- Four equal links hold the scrub deck of a floor-cleaning robot level while it rises and falls: an upper and a lower one on each side, 60 mm apart in height.
- Pivots: 220 mm between centres. Each is a 10 mm shoulder screw with a 10 mm long shoulder, running in a flanged polymer bush, 12 mm outside, 8.8 long, flange 1 mm.
- Motion: from about 10° above level to 20° below, slowly, many times a day.
- When the deck is up, the lower links dip into slots in its plate, 16 mm wide.
- Worst load: a brush, 203 mm off the middle, catches a floor joint and the drive pushes with 1,300 N at floor level, 120 mm below the lower pivots. The links stand 103 mm off the middle.
- Water and detergent splash. 800 a year.

The snag tries to pitch the deck. About the lower pivots it gives 1,300 x 120 / 60 = 2,600 N in the upper pair and 3,900 N in the lower. The brush sits off the middle, so the nearer lower link takes 0.5 + 203 / 206 = 1.49 times that, about 5,800 N.

A straight flat bar with round ends does this: S235, 8 mm thick, 26 mm wide. Beside the 12 mm hole 14 x 8 = 112 mm² remains, so the stress is 52 MPa. In compression it would buckle only at about 47 kN.

The 8 mm fits the 10 mm shoulder: the bush's flange and projecting end take 1.8 mm, and 0.2 is play. It also leaves 4 mm on each side in the deck's slot.

The outline is laser cut. The holes are reamed to 12 mm in a jig, because a laser-cut bore is too rough for a pressed bush, and equal centres keep the deck level. Zinc plating guards against the splash. All four are alike, so they can't be mixed up.

The part in CadQuery (millimetres):

```python
"""Link."""

import cadquery as cq

LUG_T = 8
LINK_L = 220
LINK_R = 13
BUSH_D = 12


result = (
    cq.Workplane("XY")
    .center(LINK_L / 2, 0)
    .slot2D(LINK_L + 2 * LINK_R, 2 * LINK_R)
    .rarray(LINK_L, 1, 2, 1)
    .circle(BUSH_D / 2)
    .extrude(LUG_T)
)
```
